All optics of a spectrophotometer that two people carry stand on this base, 600 a year, which rests on M5 posts at (-215, -185), (212, -165) and (20, 235), in mm right and rearwards from the case's centre, and mustn't twist with the chassis. The excitation monochromator has 6 mm pins at (74, 141) and (142, 141) and M5 screws at (76, 209), (81, 50) and (186, 55); the emission one repeats this 173 mm to the left. M4 screws hold optic stands near (253, -134), (106, -119) and (20, -119), the cell's seat at (-103, -131) and (-51, -131), the lamp's insulator at (211, -119) and (211, -66), with a 7.6 mm cathode screw head under it at (211, -92), the lamp house, hood, front brackets and a flat-floored well (x -279 to -28, y -234 to -53), M3 spacers a circuit board, and power supplies rise past it at x 224 to 268, y 20 to 210, and x 188 to 218, y 122 to 222.

Three posts can't rack a plate, so the job left is stiffness at low weight. An 8 mm plate of 6061-T6 weighs 0.27 m2 x 8 mm x 2.7 = 5.8 kg. Steel of equal bending stiffness would be 5.6 mm thick and weigh 11.9 kg, which the two people would have to carry.

The outline is laser-cut. The locating and threaded holes are drilled in one jig, because the distances between lamp, mirrors, cell and monochromators all come from them. Each monochromator's first pin has a 6.03 mm hole that fixes its place. The second has 6.2 mm, so a small error in the pins' 68 mm spacing can't jam them.

The post screws are countersunk, as the well's flat floor lies over one of them. A 24 mm hole keeps the plate 8.2 mm from the cathode screw's head. The right rear is cut away to pass the supplies with 5 mm to spare at their sides. The plate is anodised.

The part in FreeCAD (millimetres):

```python
"""Bench."""

from math import atan2, cos, degrees, radians, sin

import FreeCAD as App
import Part
from FreeCAD import Vector

Z = Vector(0, 0, 1)


def place(point, angle=0):
    """The place at a point, turned about z."""
    return App.Placement(point, App.Rotation(Z, angle))


def vectors(points):
    return [Vector(x, y, 0) for x, y in points]


NOOK = -30
THIN = 1.2
POSTS = [(-215, -185), (212, -165), (20, 235)]
BENCH_T = 8
CELL_X, CELL_Y = -67, -119
GRATING_Y, EXCITER_X = 215, 106
MONOS = vectors([(EXCITER_X, GRATING_Y), (CELL_X, GRATING_Y)])  # excitation, emission
BOARD_AT = Vector(-225, 198, 0)
BOARD_HOLES = [(x, y) for x in (-50, 50) for y in (-75, 73)]
SLIT_Y = -190
SLIT_SPAN = 80
SPREAD = degrees(atan2(SLIT_SPAN, -SLIT_Y))
PIN_D = 6
ROD_Y = -74
CARRIAGE_L = 24
TRAVEL = (-2, 36)
DRIVE_STOPS = [(TRAVEL[0] - PIN_D - CARRIAGE_L, ROD_Y), (TRAVEL[1], ROD_Y)]
TUB_FEET = [(-30, -6), (-25, -165), (80, -160)]
LINER_Y = (-234, -53)
LINER_SCREWS = [(x, y) for x in (-260, -135) for y in (-215, -72)]
SEAT_SCREWS = [(-36, -12), (16, -12)]
STAYS = [(-287, NOOK + THIN), (85, -241.8)]
STAY_FEET = [(13, 15), (29, 15)]
BOX_Y = (-180, LINER_Y[1])
BOX_SCREWS = [(50, BOX_Y[0] - 10), (130, BOX_Y[0] - 10), (70, BOX_Y[1] + 10)]
SPLITTER_X = 20
STAND_FEET = [(-20, -17), (20, -17)]
MIRROR_OUT = 23
ENTRANCE = Vector(EXCITER_X + SLIT_SPAN, GRATING_Y + SLIT_Y, 0)
TO_LAMP, OFF_AXIS = Vector(sin(radians(SPREAD)), -cos(radians(SPREAD)), 0), 30
COLLECTOR = ENTRANCE + TO_LAMP * 172
LAMP = COLLECTOR - App.Rotation(Z, OFF_AXIS).multVec(TO_LAMP) * 52
MIRRORS = [place(COLLECTOR, 180 + SPREAD + OFF_AXIS / 2) * place(Vector(0, MIRROR_OUT, 0)),
           place(Vector(EXCITER_X, CELL_Y, 0), 225) * place(Vector(0, MIRROR_OUT, 0))]
STANDS = [*MIRRORS, place(Vector(SPLITTER_X, CELL_Y, 0), 45)]
TERMINAL_HOLES = (10, 21)
INSULATOR_SCREWS = (-17, 36)
HOUSE_Y = (-182, -54)
HOUSE_SCREWS = [(x, y) for x in (246, 274) for y in (HOUSE_Y[0] - 11, HOUSE_Y[1] + 11)]


def holes(points, d, depth):
    return [Part.makeCylinder(d / 2, depth, p) for p in points]


def prism(points, height):
    """An extruded polygon; a third number rounds that corner."""
    corners = vectors([p[:2] for p in points])
    solid = Part.Face(Part.makePolygon(corners + corners[:1])).extrude(Vector(0, 0, height))
    for u, v, radius in (p for p in points if len(p) == 3):
        middle = Vector(u, v, height / 2)
        solid = solid.makeFillet(radius, [e for e in solid.Edges if e.CenterOfMass.distanceToPoint(middle) < 0.01])
    return solid


def bench_taps():
    """Tapped holes by thread size."""
    feet = [s.multVec(f) for s in STANDS for f in vectors(STAND_FEET)]
    feet += [s + f for s in vectors(STAYS) for f in vectors(STAY_FEET)]
    seat = [(CELL_X + x, CELL_Y + y) for x, y in SEAT_SCREWS]
    return {3: [BOARD_AT + h for h in vectors(BOARD_HOLES)],
            4: vectors(LINER_SCREWS + seat + BOX_SCREWS + HOUSE_SCREWS) + feet + [LAMP + Vector(0, y, 0) for y in INSULATOR_SCREWS],
            5: [m + f for m in MONOS for f in vectors(TUB_FEET)]}


def bench_dowels():
    """Holes by size for the drive's stop pins, which run on through each housing's floor and locate it."""
    return {d: [m + pin for m in MONOS] for d, pin in zip((6.03, 6.2), vectors(DRIVE_STOPS))}


bench = prism([(-285, -240, 15), (275, -240, 10), (298, -212, 10), (298, -15, 5), (219, -15, 5), (219, 45, 10), (183, 108, 10), (183, 276, 5), (-285, 276, 5)], BENCH_T)
drills = []
for d, places in (bench_taps() | bench_dowels()).items():
    drills += holes(places, d, BENCH_T)
drills += holes([LAMP + Vector(0, TERMINAL_HOLES[0], 0)], 24, BENCH_T)
drills += holes(vectors(POSTS), 5.5, BENCH_T)
bench = bench.cut(drills)

# 90 degree countersinks
sink_r = 5.6
bench = bench.cut([Part.makeCone(0, sink_r, sink_r, Vector(x, y, BENCH_T - sink_r)) for x, y in POSTS])

result = bench
Part.show(result)
```
